- A drone's main landing gear is one leaf spring that runs across the fuselage. This part holds it down on one side and passes landing loads into two plywood frames.
- Datum: the plane where a clamp from below meets this part, Z 0; X from the spring's centre line.
- Spring: 44 mm wide, 8 mm thick, underside at Z 2.5. It must not be drilled. A rubber pad 40 × 12 mm lies on top and is squeezed to 2.5 mm.
- Clamp: 12 mm wide, two M5 bolts from below at X ±28.5.
- Frames: inner faces at X ±41.5. The front one is 4 mm thick. Slots 12.2 mm wide and 6.7 mm high may be cut in them from Z -0.1 up.
- A fuel tank hangs over it at Z 22.
- Landing on one wheel: 1,560 N upward on one side, 940 N downward on the other.
- 200 a year.

The part has to bridge the spring, as nothing may pass through it. It is an arch between the frames, 12 mm thick, cut from plate by water jet.

The tank limits the height. The spring and its pads reach Z 13, so 7 mm is left for the crown, which ends at Z 20. Halved between supports 43.5 mm out, and spread by the pad, 1,560 N bends it with 780 N × 33.5 mm = 26 N·m. On a 12 × 7 mm section that is 267 MPa, near the yield of common 6061. In 7075-T6, at 503 MPa, there is room. A laser would leave fine cracks in this alloy's edges, where the bending is greatest; a water jet does not heat them. The arch's inner corners have 2 mm fillets.

Tenons 6.5 mm high enter the frames, so the load bears on plywood and not on glue: 780 N over 12 × 4 mm is 16 MPa.

The feet are tapped M5, 13 mm deep, and the clamp closes metal to metal. The pads' squeeze is then set by the parts and not by the mechanic. Anodising keeps damp off.

The part in FreeCAD (millimetres):

```python
"""Gear saddle. A bridge over the bow, tenoned into both gear frames and tapped M5. The bow carries its bending across the pod itself.
A landing on one wheel brings a saddle 1560 N: 270 MPa in it, and 16 MPa on the plywood."""

import FreeCAD as App
import Part
from FreeCAD import Vector

GLUE = 0.1  # bond line
FRAME_T = 4
RING_T = (12, 9)
HINGE_X = 830
WING_POST_X = (-140, -24)
AXLE_X = 760
LEG_T = 8
LEG_W = (44, 24)
LEG_GAP = 0.5
LEG_BAR = (12, 4)
LEG_PAD_GAP = 2.5
LEG_BOLT_X = 28.5
LEG_THREAD = 13
SADDLE_H = 7
GEAR_TENON_H = 6.5

RING_X = [HINGE_X + x - t / 2 for x, t in zip(WING_POST_X, RING_T)]
GEAR_SPAN = 2 * (RING_X[1] - AXLE_X)  # between the front gear frame and the rear wing frame


def saddle_blank():
    arch_x, arch_z, shoulder, end = LEG_W[0] / 2 + LEG_GAP, LEG_T + 2 * LEG_PAD_GAP, GEAR_SPAN / 2 - GLUE, GEAR_SPAN / 2 + FRAME_T
    half = [(arch_x, arch_z), (arch_x, 0), (end, 0), (end, GEAR_TENON_H), (shoulder, GEAR_TENON_H), (shoulder, GEAR_TENON_H + 2.5),
            (LEG_BOLT_X + 7, GEAR_TENON_H + 3.5), (LEG_BOLT_X + 4, arch_z + SADDLE_H - 1.5), (LEG_BOLT_X + 2, arch_z + SADDLE_H)]
    outline = half + [(-x, z) for x, z in half[::-1]]
    points = [Vector(x, -LEG_BAR[0] / 2, z) for x, z in outline]
    side = Part.Face(Part.makePolygon(points + points[:1]))
    blank = side.extrude(Vector(0, LEG_BAR[0], 0))
    corners = [e for e in blank.Edges
               if abs(abs(e.CenterOfMass.x) - arch_x) < 0.01 and abs(e.CenterOfMass.z - arch_z) < 0.01]
    return blank.makeFillet(2, corners)


saddle = saddle_blank()
for side in (1, -1):
    start = Vector(side * LEG_BOLT_X, 0, 0)
    saddle = saddle.cut(Part.makeCylinder(5 / 2, LEG_THREAD, start))
    saddle = saddle.cut(Part.makeCylinder(4.2 / 2, LEG_THREAD + 3, start))

result = saddle
Part.show(result)
```
